A quarter turn of a lever must draw an oven door shut over its last 10 mm against 110 N, and hold it against 140 N. This part sits on the lever's 9.94 mm spindle, is driven by a 3 mm cross pin, and works on a fixed, hardened 6 mm pin. Depths count inward from the lock plate's face on the door. The spindle's bush ends at 20 mm, the cross pin is at 25, the fixed pin's centre at 26 when the door is shut, and the cabinet's front at 46. The fixed pin points at the spindle and reaches to 17 mm from its axis; the block that holds it starts at 25 mm. On the opposite side, a moving plate's edge passes 12 mm from the axis. Dry, warm, 300 a year.

A full disc would strike the plate 12 mm from the axis, so the cam is a 90° sector on an 18 mm hub. Its 24 mm radius laps the fixed pin by 7 mm and stays nominally 1 mm off the pin's block.

The blade lies from 29 to 42 mm deep: its front face bears on the inner side of the pin, and its back clears the cabinet by 4 mm. A 27° ramp is cut into the front face. At the rim it falls about 12 mm to a thin nose, enough to catch a door standing 10 mm open. The ramp ends in a flat, where the pull has no slope to turn the cam back.

With 0.35 friction, the handbook value for dry brass on steel, turning the cam against the pin takes about 110 N x tan(27° + 19.3°) x 20.5 mm = 2.4 N·m; friction in the spindle's bush comes on top. Brass C360 runs on the steel pin without grease and doesn't seize. The cam is milled from a block, the ramp on an angle plate, and the hub is cross-drilled for the 3 mm pin.

CAD program (build123d, mm):

```python
"""Lock cam. A sector whose thin nose passes behind the keeper pin; its ramp ends in a flat."""

import math
from build123d import *

BREAK = 0.3  # chamfer on machined ends and on the mouths of tapped and reamed holes
LOCK_BARREL = 20
LOCK_BORE = 10
LOCK_PIN = 3
HUB_D = 20
CAM_PIN_Z = 25
CAM_Z = 29
CAM_T = 13
CAM_R = 24
CAM_HUB, CAM_HUB_Z, RAMP_FROM = 18, LOCK_BARREL, 10  # the ramp starts so far from the axis
CAM_DWELL, CAM_LEAD, CAM_SLOPE = 15, 75, 27  # degrees: half the flat, leading edge, ramp; it gathers the door from 10 mm
RAMP_TURN = (CAM_DWELL + CAM_LEAD) / 2
RAMP_Z = CAM_Z + CAM_R * math.sin(math.radians(RAMP_TURN - CAM_DWELL)) * math.tan(math.radians(CAM_SLOPE))
UP = (Align.CENTER, Align.CENTER, Align.MIN)


def placed(origin, way, across, spin=0):
    """The place whose z points along way and whose x along across, then spun about z."""
    return Location(Plane(origin, x_dir=across, z_dir=way)) * Rot(0, 0, spin)


def downward(x, y, z):
    return placed((x, y, z), (0, 0, -1), (1, 0, 0))


def outline(*corners):
    """A face through corners (u, v) or (u, v, radius)."""
    points = [c[:2] for c in corners]
    if sum(a[0] * b[1] - b[0] * a[1] for a, b in zip(points, points[1:] + points[:1])) < 0:
        points.reverse()
    with BuildSketch() as face:
        Polygon(*points, align=None)
        for u, v, radius in (c for c in corners if len(c) == 3):
            fillet(face.vertices().sort_by_distance((u, v, 0))[0], radius)
    return face.sketch


def span(u0, u1, v0, v1):
    """A rectangle by its edges."""
    return outline((u0, v0), (u1, v0), (u1, v1), (u0, v1))


def profile(*corners):
    """Half the section of a round piece, as (r, z)."""
    return Plane.XZ * outline(*corners)


def lead_in(d):
    """The room of the chamfer on a hole that runs from z = 0 downward."""
    with BuildPart() as cone:
        revolve(profile((0, 0), (d / 2 + BREAK, 0), (d / 2, -BREAK), (0, -BREAK)), Axis.Z)
    return cone.part


ramp = Pos(0, 0, RAMP_Z) * Rot(0, 0, RAMP_TURN) * Rot(CAM_SLOPE, 0, 0)
rays = [(2 * CAM_R * math.cos(a), 2 * CAM_R * math.sin(a)) for a in map(math.radians, (-CAM_DWELL, CAM_LEAD))]
with BuildPart() as cam:
    with BuildSketch(Plane.XY.offset(CAM_Z)) as blade:
        Circle(CAM_R)
        add(outline((0, 0), *rays), mode=Mode.INTERSECT)
        Circle(CAM_HUB / 2)
        corners = blade.vertices().sort_by_distance((0, 0, 0))
        fillet(corners[:2], 4.5)
        fillet(blade.vertices().sort_by_distance((0, 0, 0))[-2:], 1.5)
    extrude(amount=CAM_T)
    extrude(ramp * span(RAMP_FROM, 2 * CAM_R, -CAM_R, CAM_R), -CAM_T, mode=Mode.SUBTRACT)
    with Locations((0, 0, CAM_HUB_Z)):
        Cylinder(CAM_HUB / 2, CAM_Z - CAM_HUB_Z, align=UP)
    Hole(LOCK_BORE / 2, 2 * CAM_Z)
    add(downward(0, 0, CAM_HUB_Z) * lead_in(LOCK_BORE), mode=Mode.SUBTRACT)
    with Locations((0, 0, CAM_PIN_Z)):
        Cylinder(LOCK_PIN / 2, HUB_D, rotation=(0, 90, 0), mode=Mode.SUBTRACT)

result = cam.part
```
